In each of the two arms of a heat press, a 12 mm cross rod turns and loads the arm with 4.7 kN, forward and about 20° downward. This part carries the rod's two bought dry bushes, 12 x 14 mm and 12 mm long, one at each side of the arm. The arm is a rectangular tube, 50 mm wide, 25 mm high and 3 mm thick, and the rod crosses it at mid height. There each side wall has an 18.2 mm hole for this part, bevelled 2 mm deep at 45° round the outside to take the weld. Guide plates slide past both sides of the arm with 1.5 mm of room, so nothing may stand proud there. The two bushes must be in line after all joining is done. Yearly need: 2,000.

The thin walls of the arm can't hold a 12 mm long bush, so a sleeve runs right through the tube and ties both walls together. It is S355, which welds well to the arm.

The outside is 18 mm because the tube is only 19 mm high inside. With a 14 mm bore for the bushes, that leaves a 2 mm wall. Each bush carries 2,350 N over 12 x 12 mm, or 16 MPa.

The sleeve is 50 mm long, exactly the arm's width. It is sawn slightly long, welded in at both sides, and ground flush with its welds so that the guides pass. The weld that fills the bevels stays and holds it. Welding pulls the bore out of true, so the seats are reamed in line afterwards. A 0.5 mm chamfer at each end of the bore leads the bushes in.

CAD program (OpenSCAD, mm):

```openscad
// Arm boss.

$fn = 96;

ARM_TUBE = [50, 25, 3, 4];
BORE = 14;
FLANGE_T = 1;
ARM_BOSS_D = 18;

d = ARM_BOSS_D;
length = ARM_TUBE[0];
lead_in = FLANGE_T / 2;

module arm_boss() {
    rotate_extrude()
        polygon([
            [BORE / 2 + lead_in, -length / 2],
            [d / 2, -length / 2],
            [d / 2, length / 2],
            [BORE / 2 + lead_in, length / 2],
            [BORE / 2, length / 2 - lead_in],
            [BORE / 2, -length / 2 + lead_in]
        ]);
}

arm_boss();
```
